This piece ties together the two side rails of a wagon frame and carries the front axle's support. The rails are 25 mm round tubes with their axes 410 mm apart; taking the midpoint between those axes as datum, the deck's underside is 12.5 mm up, and the support's two feet, each 30 mm wide, are fixed to the underside from 174.5 to 195.5 mm out on either side, and 25 mm square wall sockets to the rear face 179 mm out. The front axle may push one foot up with 700 N, and a 300 N pull on the wagon acts 157.5 mm below the datum and tries to twist the piece. It is used in the rain; 10,000 are needed a year.

The feet sit close to the rails, so bending is small and twist decides the section. A closed tube suits that. The pull gives 300 × 0.1575 = 47 Nm, half to each end. In a 30 × 20 × 2 tube that is 23,600 / (2 × 504 × 2) = 12 MPa of shear; an open channel of the same wall would be far weaker in twist.

The 30 mm width matches the feet. The 20 mm height leaves 2.5 mm under the deck, so the deck rests on the rails alone.

It is sawn from S355 tube, and both ends are notched to a 12.5 mm radius so that they saddle the rails without a gap to fill. One 4 mm hole in the front wall vents the tube when the ends are welded shut. Powder coat follows welding.

The model, in CadQuery:

```python
"""Cross member."""

import cadquery as cq

CROSS_W, CROSS_H, CROSS_WALL, CROSS_R = 30, 20, 2, 3
RAIL_D = 25
VENT_D = 4  # lets air out of the closed tube in welding and baking
RAIL_X = 205
CROSS_L = 2 * RAIL_X - 10


def square_tube(length, w, h, wall, r):
    bore = (
        cq.Workplane("XY")
        .box(length, w - 2 * wall, h - 2 * wall)
        .edges("|X")
        .fillet(r - wall)
    )
    return cq.Workplane("XY").box(length, w, h).edges("|X").fillet(r).cut(bore)


rails = (
    cq.Workplane("XZ")
    .pushPoints([(-RAIL_X, 0), (RAIL_X, 0)])
    .circle(RAIL_D / 2)
    .extrude(CROSS_W, both=True)
)
vent = cq.Workplane("XZ").circle(VENT_D / 2).extrude(CROSS_W)

result = (
    square_tube(CROSS_L, CROSS_W, CROSS_H, CROSS_WALL, CROSS_R)
    .cut(rails)
    .cut(vent)
)
```
